On each side of the robot's tower sits a round pod: a silver ring on the wall, a silver cap further out. Your part joins them and should read as a dark gap.

Heights run outward from the tower's wall, on the pod's axis. The ring offers a flat floor 80 mm across at height 5, inside a rim at 8. The cap's lip is at height 15 and 78 mm across inside. Two bosses of the cap, 24 mm either side of the axis, end at 7.5. Screws of 3.5 mm come through the ring and into these bosses, clamping your part between. An aerial lead passes along the axis through a 14 mm bore in the ring.

The only load is the clamping and a knock on the cap. Two per robot, 2,000 a year.

The part is a shallow cup, injection-moulded in black ABS, so its colour needs no paint.

Its floor fills the 2.5 mm between ring and cap bosses. The two screws therefore clamp solid plastic, and the floor sets the cap's height. Two 4 mm holes clear the screws, and a 14 mm hole continues the ring's bore for the lead.

The wall rises to height 16, 1 mm inside the cap's lip, so nobody can look past it into the pod. At 76 mm across it leaves 1 mm all round to the lip. From outside, a 7 mm black band shows between the two silver parts.

The wall is about 2.3 mm thick and widens slightly outward, so the cup leaves a plain two-part mould without slides. The inner corner is rounded to 1.2 mm.

CAD program (OpenSCAD, mm):

```openscad
// Pod neck.

$fn = 192;

POD_NECK_D = 76;
POD_HEIGHTS = [5, 8, 15, 32];
POD_SCREWS = 24;
POD_T = 2.5;
TAP_CLEAR = 4;
eps = 0.1;

POD_SPOTS = [[-POD_SCREWS, 0], [POD_SCREWS, 0]]; // two screws from inside the shell draw ring, neck and cap together

low = POD_HEIGHTS[0];
high = POD_HEIGHTS[2] + 1;
r = POD_NECK_D / 2;
fillet_r = 1.2;

// Holes down the z of each spot, through the floor.
module holes(d, spots) {
    for (p = spots)
        translate([p[0], p[1], low - eps])
            cylinder(d = d, h = POD_T + 2 * eps);
}

// The inner corner between floor and wall is rounded.
module profile() {
    offset(r = -fillet_r)
        offset(delta = fillet_r)
            polygon([
                [7, low],
                [r - 0.2, low],
                [r, high],
                [r - POD_T + 0.3, high],
                [r - POD_T, low + POD_T],
                [7, low + POD_T]
            ]);
}

module neck() {
    difference() {
        rotate_extrude() profile();
        holes(TAP_CLEAR, POD_SPOTS);
    }
}

neck();
```
